Filled straws, 133 mm long and 2.8 mm thick, shoot sideways off a conveyor at 1 m/s, about four a second. They need a tray to land in, from which the operator scoops them by hand.

The tray hangs between two upright cheeks that stand on the bench, 156.5 mm apart inside. Datum: the cheeks' front edge and the bench. The cheeks are 230 mm long, 115 mm high in front and 92 mm at the rear. The straws come in over the right cheek, which is cut down to 54 mm between 152 and 230 mm from the front, and lie across the tray.

At least 600 straws must fit below that sill, and new ones must not pile up at the entry. They weigh under 1 g each, and one end is welded flat, 4 mm wide. The tray is washed daily with disinfectant. 40 a year.

Straws that lie across the tray can roll or slide, so the floor helps them forward. Under the entry it falls forward at 20 degrees, to a flat part 3 mm above the bench. This doesn't surely clear the landing place: a straw that lies on its flat end tips over only at about 35 degrees (1 mm of support beside its middle, 1.4 mm under its axis), and at 20 degrees it slides only if its friction is below 0.36. In front it rises again at 20 degrees to a steeper step, so a hand can sweep the straws up and out.

Below the sill the section is about 8,500 mm². Neatly stacked, 600 straws need 600 × 2.8² = 4,700 mm², so there is room for them to lie loosely, if they are spread level.

They don't spread by themselves. They land at the rear, and a straw that lies between two others leaves them only on a slope of over 30 degrees. A heap that falls forward at 30 degrees from sill height at the rear wall has a section of about 1,640 mm². That is 210 straws, or 50 seconds of work, so the tray misses the 600 by itself. Another floor doesn't help: even a flat one gives only 49² / (2 × tan 30°) = 2,100 mm², or 270 straws. Only a higher sill does: 30 mm more gives 79² / (2 × tan 30°) = 5,400 mm², less about 450 mm² for the sloping floor, or 630 straws.

The brief sets the sill at 54 mm, so no shape of the tray meets this need, and the lead engineer must choose. Either the machine stands 30 mm higher, and the sill and the rear wall rise with it, or the operator must push the heap forward at least every 150 straws, which is every 38 seconds. The tray is drawn for the second, and the machine's instructions must then say so.

It is one strip of 304 stainless, 1.9 mm thick, with five bends of 2 mm inside radius, as wide as the gap between the cheeks. The front wall and, at the left cheek, the rear wall end about 1 mm below the cheeks' edges. That leaves a corner for a weld along each side, with no gap to hold liquid. It is passivated after welding.

At the right cheek the rear wall stands 37 mm above the sill, and ends in a free corner beside the hand that scoops. Left square, this corner of thin sheet could cut the hand, so it is rounded to 5 mm. All free edges are smoothed before the tray is passivated; the model doesn't show that.

The part in build123d (millimetres):

```python
"""Bin trough."""

import math
from build123d import *

SHEET, BEND_R = 1.52, 1.6
PLATE_5 = 4.76
BIN_W, BIN_L, BIN_FRONT_H, BIN_REAR_H, BIN_SHEET = 166, 230, 115, 92, 1.9
BIN_KNEE, BIN_LOW, BIN_SLOPE = (20, 32), 3, 20  # the floor falls away from the entry; 600 straws lie below its sill if they are pushed forward


def side(x):
    """The sketch plane (y, z) at x; it extrudes to the right."""
    return Plane.YZ.offset(x)


def blended(corners):
    """The closed wire through corners (u, v) or (u, v, radius)."""
    spots, turns = [Vector(*c[:2]) for c in corners], []
    for k, corner in enumerate(corners):
        at, radius = spots[k], corner[2] if len(corner) > 2 else 0
        back, on = (spots[k - 1] - at).normalized(), (spots[(k + 1) % len(spots)] - at).normalized()
        half = math.radians(back.get_angle(on)) / 2
        reach = radius / math.tan(half)
        turns.append((at + back * reach, at + (back + on).normalized() * (radius / math.sin(half) - radius), at + on * reach) if radius else (at,))
    arcs = [Edge.make_three_point_arc(*turn) for turn in turns if len(turn) == 3]
    return Wire(arcs + [Edge.make_line(a[-1], b[0]) for a, b in zip(turns, turns[1:] + turns[:1]) if (a[-1] - b[0]).length > 1e-6])


def outline(plane, corners):
    return plane * Face(blended(corners))


def slab(plane, corners, depth, mode=Mode.ADD):
    extrude(outline(plane, corners), depth, dir=plane.z_dir, mode=mode)


def folded(path, thickness=SHEET, radius=BEND_R):
    """The corners of a bent sheet's section: one face runs along path, the metal lies on its left. A third number is a bend's own inside radius."""
    spots = [Vector(*p[:2]) for p in path]
    ways = [(b - a).normalized() for a, b in zip(spots, spots[1:])]
    near, far = [], []
    for spot, point, a, b in zip(spots, path, ways[:1] + ways, ways + ways[-1:]):
        turn, inner = a.cross(b).Z, point[2] if len(point) > 2 else radius
        shift = Vector(-a.Y - b.Y, a.X + b.X) * (thickness / (1 + a.dot(b)))
        radii = (0, 0) if abs(turn) < 1e-9 else (inner + thickness, inner) if turn > 0 else (inner, inner + thickness)
        near.append((spot.X, spot.Y, radii[0]))
        far.append((spot.X + shift.X, spot.Y + shift.Y, radii[1]))
    return near + far[::-1]


slope, back, flat = math.tan(math.radians(BIN_SLOPE)), BIN_L - 4, 175
floor = [BIN_KNEE, (BIN_KNEE[0] + (BIN_KNEE[1] - BIN_LOW) / slope, BIN_LOW), (flat, BIN_LOW), (back, BIN_LOW + (back - flat) * slope)]
with BuildPart() as part:
    slab(side(0), folded([(3, BIN_FRONT_H - 1), (3, 58), *floor, (back, BIN_REAR_H - 1)], BIN_SHEET, 2), BIN_W - 2 * PLATE_5)
    # the free corner beside the hand that scoops; all free edges are smoothed too, which isn't drawn
    fillet(part.edges().filter_by(Axis.Y).sort_by_distance((BIN_W - 2 * PLATE_5, back, BIN_REAR_H - 1))[0], 5)

result = part.part
```
